The user sees and touches this front panel of a printer's display. Behind it lies a circuit board of 152 x 61 mm, with four 8 mm spacers between the two for M3 screws. From the panel's centre, x to the right and y up, the screws are at x = ±72 mm and y = 23 and -17 mm. The display's frame, 97 x 40 mm, is centred at x = -12.5, y = 0 and comes forward through the panel. A control shaft with a 7 mm threaded neck stands at (63, 14), and a reset button, to be reached but not pressed by accident, sits behind (52, -15). It is for indoor use, with light finger pressure. 2,000 panels a year.

A flat panel with a few openings needs no mould at 2,000 a year. Black acrylic, 5 mm thick, comes off the laser with clean edges and needs no further finish.

The outline is 152 x 60 mm with 2 mm corners, so it hides nearly all of the board. The display window is 98 x 41 mm, which leaves 0.5 mm round the frame for the play of the screws. Above and below it the panel is still 9.5 mm wide, the narrowest strips of any length.

The shaft's hole is 12 mm across. That clears the 7 mm neck by 2.5 mm all round, so the panel never loads the control. The button lies behind a window of 7 x 5 mm, which admits the tip of a pen but not a resting hand. A fingernail is too short to reach the button through 5 mm of panel. The four screw holes are 3.6 mm.

CAD program (CadQuery, mm):

```python
"""Faceplate."""

import cadquery as cq

FACEPLATE, FACEPLATE_T = (152, 60), 5
BRACKET_XS, DISPLAY_SCREW_YS = (-72, 72), (23, -17)
DISPLAY_SCREWS = [(x, y) for x in BRACKET_XS for y in DISPLAY_SCREW_YS]
LCD_X = -12.5
BEZEL = (97, 40)
KNOB_AT = (63, 14)
BUTTON_AT, BUTTON_WINDOW = (52, -15), (7, 5)


def rounded_plate(width, height, radius):
    return (
        cq.Workplane("XY")
        .box(width, height, FACEPLATE_T, centered=(True, True, False))
        .edges("|Z")
        .fillet(radius)
    )


lcd_window = rounded_plate(BEZEL[0] + 1, BEZEL[1] + 1, 1).translate((LCD_X, 0, 0))
button_window = rounded_plate(*BUTTON_WINDOW, 1).translate((*BUTTON_AT, 0))

result = (
    rounded_plate(*FACEPLATE, 2)
    .cut(lcd_window)
    .cut(button_window)
    .faces(">Z")
    .workplane(origin=(0, 0, FACEPLATE_T))
    .pushPoints(DISPLAY_SCREWS)
    .hole(2 * 1.8)
    .pushPoints([KNOB_AT])
    .hole(2 * 6)
)
```
